This is the lowest link of a palletizing arm: it holds the first joint's drive and brings the cables in. Datum is the middle of its underside, z up, x toward the cables.

- Below: steel plate, M16 threads at 45° on a 260 circle.
- Drive: flange Ø227 resting at z 184, pilot Ø199, twelve M8 screws on a 213 circle reaching 18 deep, one 8 mm dowel on that circle at −15°. It hangs down to z 19, nowhere wider than Ø199.
- Connector box: 130 × 120, on a face at x 122, centred at z 64; M5 at ±57, ±52.
- Harness: Ø26, half a turn at 90 radius, below z 65.
- Service lid from below: Ø206 × 3, six M4 on a 192 circle, O-ring 175 × 2, opening Ø170.
- Trim ring, bore 227.3, from z 131 to 184.
- Side fixing point: M6 thread, 10 deep, facing +y at (110, 65, 103).

Overturning moment is 1.7 kN m. IP67. Fitters need an edge to set it square. 1,200 a year.

The hollow must be wider than both its openings: Ø208 round the drive and Ø224 low down for the harness, against Ø199 above and Ø170 below. No steel core could be drawn out, so I sand cast it in A356 on one core, then mill and paint it.

The foot is Ø290 × 28 and flares into a Ø229 neck with a wall of 10.5 mm. At the top, the seat is a ring from Ø199 to Ø227. The M8 threads run down its middle, 20.5 mm deep, with 3 mm of metal on either side. Its outside also carries the trim ring.

The moment pulls hardest when the arm reaches out over one of the four M16 bolts: 1,700 / 0.26, about 6.5 kN on the bolt opposite. Their 30 mm pockets come within 3 mm of the hollow, so each casting needs a leak check there.

A pad 130 mm wide brings the connector face out to 122, with a 96 × 92 window for the cables. The floor is 17 mm thick, so the lid's threads end blind. A flat milled 3 mm into the foot's rim is the squaring edge.

CAD program (build123d, mm):

```python
"""Base."""

from types import SimpleNamespace
from build123d import *

SHOULDER_HEIGHT, UPPER_ARM, FOREARM, WRIST_OFFSET, FLANGE_REACH = 370, 950, 750, 185, 180
J1_SEAM, J2_SEAM, J3_SEAM, J4_SEAM, J5_SEAM, J6_SEAM = 184, 180, 121, 170, 100, 88  # the faces that the drives are bolted to
PITCH = {2.5: 0.45, 3: 0.5, 4: 0.7, 5: 0.8, 6: 1, 8: 1.25, 10: 1.5, 12: 1.75, 16: 2}
CLEARANCE = {2.5: 2.9, 3: 3.4, 4: 4.5, 5: 5.5, 6: 6.6, 8: 9, 10: 11, 12: 13.5, 16: 17.5}
FACE_CORD, FACE_GROOVE = 2, (3, 1.5)  # an O-ring between two bolted faces, and the width and depth of its groove
ON_FOOT = (Align.CENTER, Align.CENTER, Align.MIN)
FLIP = Rot(180, 0, 0)
TO_Y = Rot(-90, 0, 0)


def chamfered(corners):
    """A half section's corners (d, z) or (d, z, chamfer) as points (r, z)."""
    spots, points = [Vector(c[0] / 2, c[1]) for c in corners], []
    for k, corner in enumerate(corners):
        size = corner[2] if len(corner) > 2 else 0
        around = (spots[k - 1], spots[(k + 1) % len(spots)])
        points += [spots[k] + (other - spots[k]).normalized() * size for other in around] if size else [spots[k]]
    return [(p.X, p.Y) for k, p in enumerate(points) if (p - points[k - 1]).length > 1e-6]


def half_section(corners):
    with BuildSketch(Plane.XZ, mode=Mode.PRIVATE) as sketch:
        with BuildLine():
            Polyline(*chamfered(corners), close=True)
        make_face()
    return sketch.sketch


def tube_section(bore, outside, low, high, edge=0):
    return [(bore, high, edge * bool(bore)), (outside, high, edge), (outside, low, edge), (bore, low, edge * bool(bore))]


def turned(corners):
    with BuildPart(mode=Mode.PRIVATE) as body:
        revolve(half_section(corners), Axis.Z)
    return body.part


def face_groove(bore):
    """The groove for an O-ring of that bore, in a face on z = 0."""
    return tube_section(bore + FACE_CORD - FACE_GROOVE[0], bore + FACE_CORD + FACE_GROOVE[0], -FACE_GROOVE[1], 0)


def bolts(circle, size, count, length=0):
    return SimpleNamespace(circle=circle, size=size, count=count, length=length)


def around(pattern, z, under=False, turn=0, count=None):
    """The places of a bolt circle on the face at z, each with its z pointing out of that face."""
    count = count or pattern.count
    return [Rot(0, 0, turn + 360 * k / count) * Pos(pattern.circle / 2, 0, z) * Rot(180 * under, 0, 0) for k in range(count)]


def holes(kind, d, depth, places, through=False, pitch=None):
    """A row of like holes: "drill", "ream", "tap" (depth is the thread's), "flat" (a counterbore) or "sink"."""
    pitch = pitch or (PITCH[d] if kind == "tap" else 0)
    return SimpleNamespace(kind=kind, d=d, depth=depth, places=places, through=through, pitch=pitch, core=round(d - pitch + 0.001, 1))


def hole_section(row):
    point = lambda d, z: [(d, z), (0, z - 0.3 * d)]
    if row.kind == "sink":
        return [(0, 0), (row.d, 0), (0, -row.d / 2)]
    if row.through or row.kind == "flat":
        return tube_section(0, row.d, -row.depth, 0)
    if row.kind == "drill":
        return [(0, 0), (row.d, 0), *point(row.d, -row.depth)]
    core, further = (row.core, 2.5 * row.pitch) if row.kind == "tap" else (round(row.d - 0.2, 1), 1)
    return [(0, 0), (row.d, 0), (row.d, -row.depth), (core, -row.depth), *point(core, -row.depth - further)]


def drilled(rows):
    return [place * form for row in rows for form in [turned(hole_section(row)).solid()] for place in row.places]


def drive(**sizes):
    s = SimpleNamespace(**sizes)
    s.bearing_top, s.bearing_foot = -s.brim, -s.brim - s.bearing[2]
    s.collar_top, s.screw_seat, s.split = -s.pilot - 1, -s.brim + s.clamp_rim, -s.brim - 1.5
    s.hub_foot = s.bearing_foot - s.hub_shoulder
    s.cup_top = s.hub_foot - 1
    s.gear_back = s.cup_top - s.cup
    s.gear_front = s.gear_back + s.gear_width
    s.plate_back = s.gear_back - s.plate_rim
    s.sleeve_end = s.plate_back + 1
    s.recess = 0.75 * s.cord
    s.seal_front = s.gear_back - s.recess
    s.seal_back = s.seal_front - s.shaft_seal[2]
    s.front_bearing = s.seal_back - SEAL_SHOULDER - SEAL_RELIEF
    s.stack_front = s.gear_back - s.nose
    s.stack_back = s.stack_front - s.stack
    s.rear_bearing = s.stack_back - s.overhang - s.lead_room
    s.motor_back = s.rear_bearing - s.shaft_bearing[2] - WAVE_SPRING - REAR_LIP
    s.brake_back = s.motor_back - s.brake[1]
    s.deck = s.brake_back - REAR_PLATE
    s.shaft_end = s.deck - 1 - ENCODER_WIDTH
    s.guide_back = s.deck - GUIDE_SPACER - GUIDE_SHEET
    s.tube_end = s.guide_back + GUIDE_SHEET - GUIDE_SEAT + 0.5
    s.clip_back = s.gear_front
    s.tip = s.clip_back + s.clip[1] + 3
    s.pocket = s.neck - 2 * s.neck_wall
    s.floor = s.cup_top + s.sensor_hub
    s.tube_seat, s.tube_tail = s.tube[1] + 0.4, s.tube[1] - 0.2
    s.rebate = s.o_ring + 2 * s.cord
    s.socket_z = s.rear_bearing + s.socket[3] / 2 + 0.2
    s.half_step = 180 / s.link.count, 180 / s.mount.count
    return s


REAR_PLATE = 4
ENCODER_WIDTH = 8
SEAL_SHOULDER, SEAL_RELIEF, WAVE_SPRING, REAR_LIP = 1, 0.5, 1.5, 1.5
GUIDE_SPACER = 11
GUIDE_SHEET = 6
GUIDE_SEAT = 3
LARGE = drive(
    name="Large", stand=74, flange=227, spigot=199, mount=bolts(213, 8, 12, 80), clamp_screw=20, seat=30, dowel=8,
    link=bolts(104, 10, 12, 50), washer=(10.5, 25, 4), link_web=15, link_hole=76, pilot=3, keeper=(6, 20), dowels=(32, 16), face_ring=130,
    bearing=(120, 180, 25), brim=17, clamp_rim=5, collar=196, seal=(140, 160, 10), seal_lead=3, hub_shoulder=5, hub_root=1.2, hub_bore=88, neck=86, neck_wall=2, sensor_hub=16,
    gear_size=58, gear=195, gear_width=25, pitch=147, cup=65, boss=(46, 93, 12), flex=bolts(68, 12, 10, 25), gear_screws=bolts(175, 8, 12, 60),
    cavity=154, o_ring=156, cord=2.5, plate_rim=9, nose=21.5, motor=(98, 116, 150), stack=30, overhang=7.5, lead_room=7.5, phase_lead=2.4, poles=42, case=160, case_flange=8,
    shaft_bearing=(60, 78, 10), shaft_seal=(60, 72, 7), journal=55, shaft_bore=42, key=(6, 20), clip=(52, 2), tube=(36, 40), tube_head=44, bundle=26, tube_seal=(40, 47, 4),
    brake=(140, 22), brake_screws=bolts(126, 5, 3, 35), encoder=81, deck_d=140, socket=(22, 14, 16, 8), amps=25, cable=7.5)
MEDIUM = drive(
    name="Medium", stand=50, flange=156, spigot=138, mount=bolts(147, 5, 12, 55), clamp_screw=12, seat=20, dowel=5,
    link=bolts(77, 8, 8, 40), washer=(8.4, 21, 4), link_web=12, link_hole=50, pilot=3, keeper=(5, 16), dowels=(24, 12), face_ring=90,
    bearing=(90, 130, 16), brim=13, clamp_rim=4, collar=136, seal=(100, 116, 7), seal_lead=2.5, hub_shoulder=4, hub_root=0.8, hub_bore=64, neck=62, neck_wall=1.5, sensor_hub=10,
    gear_size=40, gear=135, gear_width=17, pitch=101.6, cup=46, boss=(32, 64, 8), flex=bolts(50, 8, 10, 16), gear_screws=bolts(120, 6, 12, 40),
    cavity=105, o_ring=106, cord=2, plate_rim=6, nose=17, motor=(62, 75, 100), stack=25, overhang=6, lead_room=6, phase_lead=1.9, poles=28, case=107, case_flange=6,
    shaft_bearing=(50, 65, 7), shaft_seal=(50, 60, 5), journal=45, shaft_bore=30, key=(5, 12), clip=(42.5, 1.75), tube=(25, 28), tube_head=31, bundle=22, tube_seal=(28, 35, 4),
    brake=(100, 20), brake_screws=bolts(86, 4, 3, 30), encoder=64, deck_d=110, socket=(18, 12, 14, 7), amps=14, cable=6.5)
SMALL = drive(
    name="Small", stand=25, flange=106, spigot=88, mount=bolts(98, 4, 8, 25), clamp_screw=10, seat=15, dowel=4,
    link=bolts(51, 5, 8, 30), washer=(5.3, 12, 2), link_web=9, link_hole=32, pilot=2, keeper=(3, 12), dowels=(20, 10), face_ring=60,
    bearing=(60, 90, 13), brim=10, clamp_rim=3, collar=89, seal=(70, 84, 6), seal_lead=1.5, hub_shoulder=3, hub_root=0.6, hub_bore=41, neck=39, neck_wall=1, sensor_hub=8,
    gear_size=25, gear=85, gear_width=10, pitch=63.5, cup=32, boss=(20, 40, 6), flex=bolts(30, 6, 8, 12), gear_screws=bolts(75, 4, 8, 25),
    cavity=65, o_ring=66, cord=1.2, plate_rim=5, nose=19, motor=(33, 43, 60), stack=25, overhang=4.5, lead_room=4, phase_lead=1.2, poles=20, case=66, case_flange=4,
    shaft_bearing=(30, 42, 7), shaft_seal=(30, 38, 4), journal=28, shaft_bore=18, key=(3, 8), clip=(26.6, 1.5), tube=(14, 16), tube_head=19, bundle=12, tube_seal=(16, 22, 3),
    brake=(62, 16), brake_screws=bolts(51, 3, 3, 25), encoder=41, deck_d=84, socket=(10, 8, 12, 5), amps=6, cable=4.5)


def mount_dowel_places(s, z, under=False):
    return around(s.mount, z, under, -s.half_step[1], 1)


def joint(size, holder, driven, face, way, shift=(0, 0, 0)):
    """A drive whose flange lies on face in the link that holds it; shift is the driven link's origin in that link."""
    seat = Pos(*face) * way * Pos(0, 0, size.stand)
    return SimpleNamespace(size=size, holder=holder, driven=driven, seat=seat, output=Pos(*shift).inverse() * seat)


JOINTS = {
    "J1": joint(LARGE, "base", "shoulder", (0, 0, J1_SEAM), Rot(0, 0, 0), (0, 0, SHOULDER_HEIGHT)),
    "J2": joint(LARGE, "shoulder", "upper arm", (0, J2_SEAM, 0), TO_Y * Rot(0, 0, 180)),
    "J3": joint(MEDIUM, "upper arm", "elbow", (0, J3_SEAM, UPPER_ARM), TO_Y * FLIP, (0, 0, UPPER_ARM)),
    "J4": joint(MEDIUM, "forearm", "elbow", (0, 0, J4_SEAM), FLIP),
    "J5": joint(SMALL, "forearm", "wrist", (0, J5_SEAM, FOREARM), TO_Y * Rot(0, 0, 180), (0, WRIST_OFFSET, FOREARM)),
    "J6": joint(SMALL, "wrist", "flange", (0, 0, J6_SEAM), Rot(0, 0, 0), (0, 0, FLANGE_REACH)),
}


def seat_section(s):
    """What is cut away where a drive's spigot goes into its link."""
    return [(0, -s.stand), (s.spigot + 2, -s.stand), (s.spigot, -s.stand - 1), (s.spigot, -s.stand - s.seat - 0.5), (0, -s.stand - s.seat - 0.5)]


def seat_holes(j):
    s = j.size
    grip = s.mount.length - s.screw_seat - s.stand
    return [holes("tap", s.mount.size, grip + 2 * PITCH[s.mount.size], [j.seat * p for p in around(s.mount, -s.stand)]),
            holes("ream", s.dowel, s.dowels[1] / 2, [j.seat * p for p in mount_dowel_places(s, -s.stand)])]


def disc(frame, d, low, high):
    return frame * Solid.make_cylinder(d / 2, high - low, Plane.XY.offset(low))


BASE_HEIGHT = 131
BASE_SPIGOT = 227
FOOT, FOOT_HEIGHT, NECK, FLARE_TOP = 290, 28, 229, 90
FOOT_BOLTS = bolts(260, 16, 4, 50)
FOOT_POCKET = 30
FOOT_SEAT = 27.5
DATUM_DEPTH, DATUM_FOOT, DATUM_HEIGHT = 3, 12, 20  # the flat on the foot's rim, by which the robot is set square
BASE_FLOOR, BASE_BORE = 17, 208
HATCH, HATCH_OPENING, HATCH_RING, HATCH_SCREWS = (206, 3), 170, 175, bolts(192, 4, 6, 10)  # under the J1 drive's board and plug
HATCH_SEAT = Pos(0, 0, HATCH[1] + 0.5) * FLIP
BOX_FACE = 122
BOX_DEPTH = 25
BOX_WIDTH = 130
BOX_HEIGHT = 120
BOX_Z = 64
BOX_WINDOW, BOX_SCREWS, BOX_SCREW = (96, 92), [(x, y) for x in (-57, 57) for y in (-52, 52)], (5, 35)
PAD_PLACE = Pos(BOX_FACE, 0, BOX_Z) * Plane.YZ.location
DATUM_PLACE = Pos(0, FOOT / 2 - DATUM_DEPTH, DATUM_FOOT + DATUM_HEIGHT / 2) * TO_Y
SIDE_SCREW = (6, 10)
SIDE_SCREW_PLACE = Pos(110, BOX_WIDTH / 2, 103) * TO_Y


def base_outline():
    with BuildSketch(Plane.XZ, mode=Mode.PRIVATE) as outline:
        with BuildLine():
            neck = [(BASE_SPIGOT / 2, J1_SEAM), (BASE_SPIGOT / 2, BASE_HEIGHT), (NECK / 2, BASE_HEIGHT), (NECK / 2, FLARE_TOP)]
            Polyline((FOOT / 2, FOOT_HEIGHT), (FOOT / 2, 0), (0, 0), (0, J1_SEAM), *neck)
            TangentArc(neck[-1], (FOOT / 2, FOOT_HEIGHT), tangent=(0, -1))
        make_face()
    return outline.sketch


def box_boss(length=BOX_FACE):
    """The pad for the connector box; its top falls to both sides for draft."""
    half, top = BOX_WIDTH / 2, BOX_Z + BOX_HEIGHT / 2
    with BuildPart(mode=Mode.PRIVATE) as boss:
        with BuildSketch(Plane.YZ):
            Polygon((-half, 0), (half, 0), (half, top), (0, top + 2), (-half, top), align=None)
        extrude(amount=length)
    return boss.part


def base_room():
    with BuildPart(mode=Mode.PRIVATE) as room:
        revolve(half_section([(0, J1_SEAM - LARGE.seat), (BASE_BORE, J1_SEAM - LARGE.seat, 3), (BASE_BORE, FLARE_TOP - 20), (BASE_BORE + 16, FOOT_HEIGHT + 8), (BASE_BORE + 16, BASE_FLOOR, 4), (0, BASE_FLOOR)]), Axis.Z)
        with BuildSketch(Plane(PAD_PLACE).offset(10)):
            RectangleRounded(*BOX_WINDOW, 10)
        extrude(amount=-60)
    return room.part


def base_holes():
    return [*seat_holes(JOINTS["J1"]), holes("drill", CLEARANCE[16], FOOT_SEAT, around(FOOT_BOLTS, 0, True, 45), True),
            holes("flat", FOOT_POCKET, FLARE_TOP - FOOT_SEAT, around(FOOT_BOLTS, FLARE_TOP, turn=45)),
            holes("tap", HATCH_SCREWS.size, HATCH_SCREWS.length - HATCH[1] + 1.6, [HATCH_SEAT * place for place in around(HATCH_SCREWS, 0)]),
            holes("tap", BOX_SCREW[0], BOX_SCREW[1] - BOX_DEPTH + 1, [PAD_PLACE * Pos(x, y) for x, y in BOX_SCREWS]),
            holes("tap", *SIDE_SCREW, [SIDE_SCREW_PLACE])]


with BuildPart() as base:
    revolve(base_outline(), Axis.Z)
    add(box_boss())
    with Locations(PAD_PLACE):
        Box(2 * BOX_WIDTH, 2 * BOX_HEIGHT, 40, align=ON_FOOT, mode=Mode.SUBTRACT)
    with Locations(DATUM_PLACE):
        Box(FOOT, DATUM_HEIGHT, 2 * DATUM_DEPTH, align=ON_FOOT, mode=Mode.SUBTRACT)
    add([base_room(), JOINTS["J1"].seat * turned(seat_section(LARGE))], mode=Mode.SUBTRACT)
    add([disc(HATCH_SEAT, HATCH[0] + 1, 0, 10), disc(HATCH_SEAT, HATCH_OPENING, -BASE_FLOOR, 0), HATCH_SEAT * turned(face_groove(HATCH_RING))], mode=Mode.SUBTRACT)
    add(drilled(base_holes()), mode=Mode.SUBTRACT)

result = base.part
```
